This rod joins the piston of a 100 mm air cylinder to the rod end that tilts a glass sheet, pushing and pulling with up to 5.5 kN. From the floor of the piston's socket, which is 25.1 mm in bore, 24 mm deep and entered by an M12 screw that reaches 26 mm past the floor, the rod end's mouth stands at 454.9 mm; it has an M20 x 1.5 thread 33 mm deep and is locked by a 10 mm jam nut. Seals and a wiper for a 25 mm rod sweep it from 48 to 414 mm, in air that carries glass dust; the yearly need is 200, and fitters must be able to hold the rod with a spanner.

Seals need a hard, smooth surface over most of the length, so the rod starts as ground 25 mm shafting and is chromed. Only its ends are machined: turned and threaded, with the flats milled.

It is 482.9 mm long, which puts 28 mm of thread into the rod end. The threaded end is 42 mm long, so the jam nut's 10 mm fits as well. A 17.6 mm relief ends the thread at the shoulder. It is the thinnest solid section: 5.5 kN on 243 mm² is 23 MPa. The other end has an M12 thread 30 mm deep for the 26 mm of screw.

Two spanner flats, 22 mm across, lie from 424 to 436 mm. The wiper stops at 414, so in use their edges never reach a seal.

The model, in FreeCAD:

```python
"""Tilt rod."""

import math
import FreeCAD as App
import Part
from FreeCAD import Vector

PIVOT_Y, PIVOT_Z = 5, 558  # tilt axis, in the lifter's y and z; the rod itself is drawn along its own z axis, from the socket's floor
TRUNNION_Y, TRUNNION_Z = -202, 849
CRANK_Y, CRANK_Z = -178, -174  # eye pin from the pivot, frame upright
PITCH = {3: 0.5, 4: 0.7, 5: 0.8, 6: 1, 8: 1.25, 10: 1.5, 12: 1.75, 16: 2, 20: 2.5}
TAP_DRILL = {3: 2.5, 4: 3.3, 5: 4.2, 6: 5, 8: 6.8, 10: 8.5, 12: 10.2, 16: 14, 20: 17.5}
POINT = 0.3
TILT = {"rod": 25, "screw": 12, "seat": 6}
CAP_H = 45
PISTON_WEB = 6
PISTON_THREAD_L = 30
BLOCK_H = 42
EYE_D = 20
EYE_SHANK = 77
EYE_ENGAGED = 28
ROD_THREAD_L, ROD_FLATS, ROD_FLATS_AT, ROD_FLATS_L = 42, 22, 47, 12
SIDES = (-1, 1)


def revolved(points):
    """Half a round piece, (radius, z), revolved about z."""
    wire = Part.makePolygon([Vector(x, 0, z) for x, z in points + points[:1]])
    return Part.Face(wire).revolve(Vector(0, 0, 0), Vector(0, 0, 1), 360)


def tapped(size, length):
    """The room of a coarse metric thread, in a hole that is drilled three pitches deeper."""
    d = TAP_DRILL[size]
    tip = round(length + 3 * PITCH[size] + POINT * d, 1)
    return revolved([(0, 0), (size / 2, 0), (size / 2, length), (d / 2, length),
                     (d / 2, tip - d * POINT), (0, tip)])


def spanner_flats(d, across_flats, middle, length):
    """The room of two spanner flats that face x."""
    return [Part.makeBox(d, d, length, Vector(s * (across_flats + d) / 2 - d / 2, -d / 2, middle - length / 2))
            for s in SIDES]


def eye_at(tilt):
    """The eye pin's y and z with the frame tilted so far from upright."""
    c, s = math.cos(math.radians(tilt)), math.sin(math.radians(tilt))
    return PIVOT_Y + CRANK_Y * c + CRANK_Z * s, PIVOT_Z - CRANK_Y * s + CRANK_Z * c


def eye_reach(tilt):
    return math.dist(eye_at(tilt), (TRUNNION_Y, TRUNNION_Z))


TILT_HEAD_Z = BLOCK_H / 2 + CAP_H  # along the cylinder, from its trunnions
TILT_ROD_L = round(TILT_HEAD_Z - TILT["seat"] + PISTON_WEB + eye_reach(0) - EYE_SHANK + EYE_ENGAGED, 1)
ROD_RELIEF, ROD_RELIEF_L = EYE_D - 2.4, 3.15

r, screw, relief, shoulder = TILT["rod"] / 2, EYE_D / 2, ROD_RELIEF / 2, TILT_ROD_L - ROD_THREAD_L
rod = revolved([(0, 0), (r - 0.5, 0), (r, 0.5), (r, shoulder - 1), (r - 1, shoulder), (relief, shoulder),
                (relief, shoulder + ROD_RELIEF_L), (screw, shoulder + ROD_RELIEF_L),
                (screw, TILT_ROD_L - 1.2), (screw - 1.2, TILT_ROD_L), (0, TILT_ROD_L)])
for flat in spanner_flats(TILT["rod"], ROD_FLATS, TILT_ROD_L - ROD_FLATS_AT - ROD_FLATS_L / 2, ROD_FLATS_L):
    rod = rod.cut(flat)
rod = rod.cut(tapped(TILT["screw"], PISTON_THREAD_L))

result = rod.removeSplitter()
Part.show(result)
```
